Three of these hold a steel brake plate at a fixed distance from a ring magnet, on a 48.6 mm circle. An M2 screw passes through each one from the magnet into the plate and clamps it with about 500 N.

Between magnet and plate lie a 1.3 mm armature and a lined disc of nominally 1.5 mm, which varies from one to the next. With the brake closed, 0.2 mm must be left between armature and magnet. The armature slides along the spacers in notches 3.75 mm wide, and pushes sideways on each with about 3 N when the brake holds. The spacer touches the magnet's outer pole. We build 1,000 brakes a year, so 3,000 spacers.

The length is what matters: 1.3 + 1.5 + 0.2 = 3.0 mm. As the lined disc varies, I turn and part off the spacers from bar, then face them to length to suit the disc. That sets the brake's gap without shims.

Ordinary steel would lead more flux from the magnet's outer pole to the plate behind the armature. Stainless 303 is practically non-magnetic, cuts well and needs no plating that would alter the length.

The outside is 3.5 mm, which gives the armature 0.25 mm of play in its notch so that it slides freely. The bore is 2.2 mm for the M2 screw. After 0.1 mm chamfers, each end face has 4.8 mm², and 500 N puts about 105 MPa on it. The 3 N from the armature is small beside that.

The part in build123d (millimetres):

```python
"""Brake spacer."""

from build123d import *

CLEAR = {1.6: 1.8, 2: 2.2, 2.5: 2.7, 3: 3.2}  # ISO 273, fine, but medium for M1.6
BRAKE_PLATE_Z, BRAKE_PLATE_T, ARMATURE_T, DISC_T, LINING_T, BRAKE_GAP = 31.4, 2, 1.3, 0.5, 0.5, 0.2
DISC_Z = BRAKE_PLATE_Z + BRAKE_PLATE_T + LINING_T
ARMATURE_Z = DISC_Z + DISC_T + LINING_T
BRAKE_Z = ARMATURE_Z + ARMATURE_T + BRAKE_GAP
SPACER_D = 3.5
SPACER_L = BRAKE_Z - BRAKE_PLATE_Z - BRAKE_PLATE_T  # faced to suit the lined disc, which sets the gap


def chamfered(outside, inside):
    """The (radius, station) corners of a turned shape with its chamfers: those of the outside, and those of the bore."""
    rows = [*outside, *inside[::-1]]
    points = [Vector(row[0] / 2, row[1]) for row in rows]
    corners = []
    for k, (row, p) in enumerate(zip(rows, points)):
        near = (points[k - 1], points[(k + 1) % len(rows)])
        corners.append([p + (q - p).normalized() * row[2] for q in near] if len(row) > 2 else [p])
    flat = lambda some: [(p.X, p.Y) for corner in some for p in corner]
    return flat(corners[:len(outside)]), flat(corners[len(outside):])[::-1]


def half_section(outside, inside):
    outer, inner = chamfered(outside, inside)
    with BuildSketch(Plane.XZ) as section:
        with BuildLine():
            Polyline(*outer, *inner[::-1], close=True)
        make_face()
    return section.sketch


SPACER_OUTSIDE = [(SPACER_D, 0, 0.1), (SPACER_D, SPACER_L, 0.1)]
SPACER_INSIDE = [(CLEAR[2], 0), (CLEAR[2], SPACER_L)]

with BuildPart() as spacer:
    revolve(half_section(SPACER_OUTSIDE, SPACER_INSIDE), Axis.Z)

result = spacer.part
```
